The piston rod of an air cylinder ends in an eye with a 12 mm dry-running bush, 15 mm long, and must be joined to a lever whose two cheeks, each 12 mm thick with a 12 mm hole, stand 16.4 mm apart around it. The joint carries 1,870 N and swings at every stroke, up to 1,000 an hour, between two frame plates that leave only 5.8 mm beside each cheek. To change the cylinder, the fitter must release the joint with the frame closed, drawing the pin to the left through a 16 mm hole in the left plate, which lies in line when the lever rests on its short-stroke stop; the gap between the plates is open from behind, and 300 are needed a year.

The pin must leave through one 16 mm hole, so everything on the left end has to pass it. The head is 15 mm across and 3 mm thick, with an M5 thread in which a screw serves as the puller.

At the right end an E-clip sits in a 9 mm groove, 0.2 mm beyond the 40.4 mm across the cheeks. The pin ends 4.5 mm past the cheek, inside the 5.8 mm available.

The shank is ground to 11.96 mm to slide through cheeks and bush. Each cheek carries 935 N about 10.5 mm from the load in the bush: 9.8 N m, or 58 N/mm² in bending.

Strength is therefore no problem, but the surface is: a dry bush needs a hard, smooth pin. It is turned from 42CrMo4, hardened through and ground, with a small undercut below the head for the wheel.

CAD program (FreeCAD, mm):

```python
"""Rod pin. With the lever on the short stroke's stop, it lies behind a hole in the left plate."""

import FreeCAD as App
import Part
from FreeCAD import Vector
from math import radians, tan

PITCH = 0.8  # M5
E_GROOVE_D = 9
E_GROOVE_W = 1.15
RUN = 0.04
END_PLAY, EDGE, PIN_LEAD = 0.2, 0.5, 0.8
LEVER_T = 12
UNDERCUT_W, UNDERCUT_DEPTH = 1, 0.2  # where the wheel runs out at a ground shoulder
CLEVIS_D = 12
CLEVIS_HEAD_D = 15
CLEVIS_HEAD_H = 3
CLEVIS_TAIL = 4.5
PULLER_THREAD = 5
EYE_W = 16
LEVER_X = EYE_W / 2 + END_PLAY
THRUST_X = LEVER_X + LEVER_T


def turned(profile):
    """Revolves (r, z) about z."""
    points = [Vector(x, 0, z) for x, z in profile]
    face = Part.Face(Part.makePolygon(points + points[:1]))
    return face.revolve(Vector(0, 0, 0), Vector(0, 0, 1), 360)


def tap(z, d, depth):
    """Blind thread up from z; the core hole runs three pitches further."""
    core_r = (d - PITCH) / 2
    core_end = z + depth + 3 * PITCH
    tip = core_end + core_r / tan(radians(118 / 2))
    return turned([(0, z), (d / 2, z), (d / 2, z + depth), (core_r, z + depth), (core_r, core_end), (0, tip)])


grip = 2 * THRUST_X

r, head, groove, end = (CLEVIS_D - RUN) / 2, CLEVIS_HEAD_D / 2, grip + END_PLAY, grip + CLEVIS_TAIL
clevis = turned([
    (0, -CLEVIS_HEAD_H),
    (head - EDGE, -CLEVIS_HEAD_H),
    (head, EDGE - CLEVIS_HEAD_H),
    (head, 0),
    (r - UNDERCUT_DEPTH, 0),
    (r - UNDERCUT_DEPTH, UNDERCUT_W),
    (r, UNDERCUT_W),
    (r, groove),
    (E_GROOVE_D / 2, groove),
    (E_GROOVE_D / 2, groove + E_GROOVE_W),
    (r, groove + E_GROOVE_W),
    (r, end - PIN_LEAD),
    (r - PIN_LEAD, end),
    (0, end),
])
clevis = clevis.cut(tap(-CLEVIS_HEAD_H, PULLER_THREAD, 6))

result = clevis
Part.show(result)
```
